Behind a robot's elbow bulkhead, three small inline plug pairs would hang straight onto a running belt. Design a support that carries them clear of it.

It is screwed to the bulkhead's flat rear face by two M4 threads, 8.5 mm apart. Take the first as datum, x running through the second. The belt's pulley, 34 mm across, is centred at x = 55 mm and 7.5 mm to one side; its top stands 13 mm above the face. The motor's plate, 3 mm thick, starts at x = 22. The plugs lie over the pulley, round x = 58, and their wires are tied down near x = 26. The cover leaves 35 mm above the face for support and plugs together.

The load is only plugs and wires, a few tens of grams, shaken by a fast arm. It must come off from the rear for a belt change. 3,000 a year.

A bent strip does the whole job: a foot under the screws, an upright, and a shelf over the pulley. It is laser cut from 2 mm DC01 sheet, 12 mm wide, and bent twice.

The upright stands at x = 20, which leaves 1 mm to the motor's plate. The shelf runs on to 72, level with the pulley's far edge, so the plugs don't hang over its end onto the belt. Its underside is 17 mm above the face. That leaves 4 mm over the pulley, and 16 mm for the plugs under the cover.

The foot has two 4.5 mm holes, so the strip can't swing round on one screw into the belt. The shelf is narrow enough for a common cable tie to go round it. Thinner sheet would carry the weight too, but would shake more on a 52 mm overhang.

The model, in build123d:

```python
"""Plug bridge. Keeps the wrist's plug pairs off the J4 belt"""

from build123d import *

PLUS_Y = (0, 1, 0)
CLEARANCE = {3: 3.4, 4: 4.5, 5: 5.5, 6: 6.6, 8: 9}
PLUG_BRIDGE_SCREWS, PLUG_BRIDGE_HEIGHT = [(43, -5), (34.5, -5)], 18
STAY_WIDTH = 12
STAY_THICK = 2


def at_y(y):
    """The plane across Y; its sketch axes are X and Z, and it faces -Y."""
    return Plane.XZ.offset(-y)


def strip(path, thick, y0, y1, holes=()):
    """A bent strip along a path in XZ; holes are (leg, distance along it, y, diameter)."""
    with BuildPart() as piece:
        with BuildLine(at_y((y0 + y1) / 2)) as middle:
            FilletPolyline(*path, radius=(BEND_RADIUS + 0.5) * thick)
        start = leg(path, 0, 0, 1)
        with BuildSketch(Plane(start.origin + Vector(0, (y0 + y1) / 2), PLUS_Y, start.x_dir)):
            Rectangle(y1 - y0, thick)
        sweep(path=middle.wire())
        for k, along, y, d in holes:
            with Locations(leg(path, k, 0, 1).location * Pos(along, y)):
                Cylinder(d / 2, 2 * thick, mode=Mode.SUBTRACT)
    return piece.part


def leg(path, k, thick, side):
    """The upper (1) or lower (-1) face of a strip's leg, with x along it."""
    way = (Vector(path[k + 1][0], 0, path[k + 1][1]) - Vector(path[k][0], 0, path[k][1])).normalized()
    return Plane((path[k][0], 0, path[k][1]), way, way.cross(Vector(PLUS_Y)) * side).offset(thick / 2)


BEND_RADIUS = 1.25  # inside, in thicknesses
PLUG_BRIDGE = ([(-6, STAY_THICK / 2), (20, STAY_THICK / 2), (20, PLUG_BRIDGE_HEIGHT), (72, PLUG_BRIDGE_HEIGHT)], STAY_THICK, -STAY_WIDTH / 2, STAY_WIDTH / 2,
               [(0, 6 + PLUG_BRIDGE_SCREWS[0][0] - y, 0, CLEARANCE[4]) for y, _ in PLUG_BRIDGE_SCREWS])

result = strip(*PLUG_BRIDGE)
```
